Please design the front upright of a sauna side wall's hidden frame. We need 600 a year. Measure from its front edge and its foot.

The frame is 1819 mm high and 20 mm thick. The upright's front 44 mm enters a groove in the corner post, 20.8 mm wide and 45 mm deep. Boards nailed on both faces cover the rest. Two rails meet it from behind, the lower one 100 mm high at the foot and the upper one 148 mm high at the top. Each ends in a tongue 10 mm thick, with its tip 60 mm from the front edge. The lower tongue is 30 mm long and the upper one 42 mm, to leave a way for a cable behind the upright.

Three M6 studs come through the post 25 mm from the front edge, at heights of 54, 884 and 1714 mm. Hand knobs on them pull the joint shut, and owners will undo them when they move house. The cavity gets warm and sometimes damp.

The upright is out of sight, so I saw it from spruce, 1819 x 90 x 20 mm. The 90 mm brings its rear edge to the lower rail's shoulder and leaves the 12 mm cable way free at the upper one.

At each end I rout a half lap 10 mm deep, so that rail and upright finish flush for the boards. The laps run 35 mm in from the rear edge, 5 mm more than the tongues need. A round cutter leaves 5 mm corners, and the extra length keeps them clear of the square tongues.

Wood threads would wear out under knobs that are undone at each move. I therefore rout three 8.5 mm through holes for screw-in brass inserts of 10 mm outside diameter, which use the full 20 mm thickness. They lie 25 mm from the front edge, so there is solid wood around them, and the laps are well clear on the other side.

The part in OpenSCAD (millimetres):

```openscad
// Front stile, lying along x from its foot; y = 0 is the middle of its width, and its front edge is at y = 45.

$fn = 96;

HEIGHT = 1900;
POST_D = 56;
CORE = 20;
MID_Z = HEIGHT / 2;
WALL_TOP = 1875;
FIT = 0.2;
LOCATE = 10;
PITCH = 83;
FIRST_SEAM = 160;
ROWS = 20;
TONGUE = [6, 3.6];
SEAMS = [for (k = [0 : ROWS]) FIRST_SEAM + k * PITCH];
WINDOW_LOW = FIRST_SEAM + TONGUE[0];
WINDOW_HIGH = SEAMS[ROWS - 1];
WIDE_STUD = 100;
LAP = 30;
LAP_ROOM = 5;
FRAME_LOW = WINDOW_LOW - WIDE_STUD;
FRAME_HIGH = WALL_TOP + LOCATE;
FRAME_H = FRAME_HIGH - FRAME_LOW;
HEAD_RAIL = FRAME_HIGH - WINDOW_HIGH;
FRONT_STILE = 90;
FRONT_TONGUE = 44;
FRAME_FRONT = POST_D - FRONT_TONGUE;
KNOB_Y = 37;
KNOB_Z = [-830, 0, 830];
INSERT_D = 10;

eps = 0.01;

module lap(end, rail) {
    translate([end, -FRONT_STILE / 2, 0])
        linear_extrude(CORE / 2 + eps)
            offset(r = LAP_ROOM)
                offset(delta = -LAP_ROOM)
                    square([2 * rail + FIT, 2 * (LAP + LAP_ROOM)], center = true);
}

difference() {
    translate([0, -FRONT_STILE / 2, -CORE / 2])
        cube([FRAME_H, FRONT_STILE, CORE]);

    lap(0, WIDE_STUD);
    lap(FRAME_H, HEAD_RAIL);

    for (z = KNOB_Z)
        translate([MID_Z + z - FRAME_LOW, FRAME_FRONT + FRONT_STILE / 2 - KNOB_Y, 0])
            cylinder(d = INSERT_D - 1.5, h = CORE + 2 * eps, center = true);
}
```
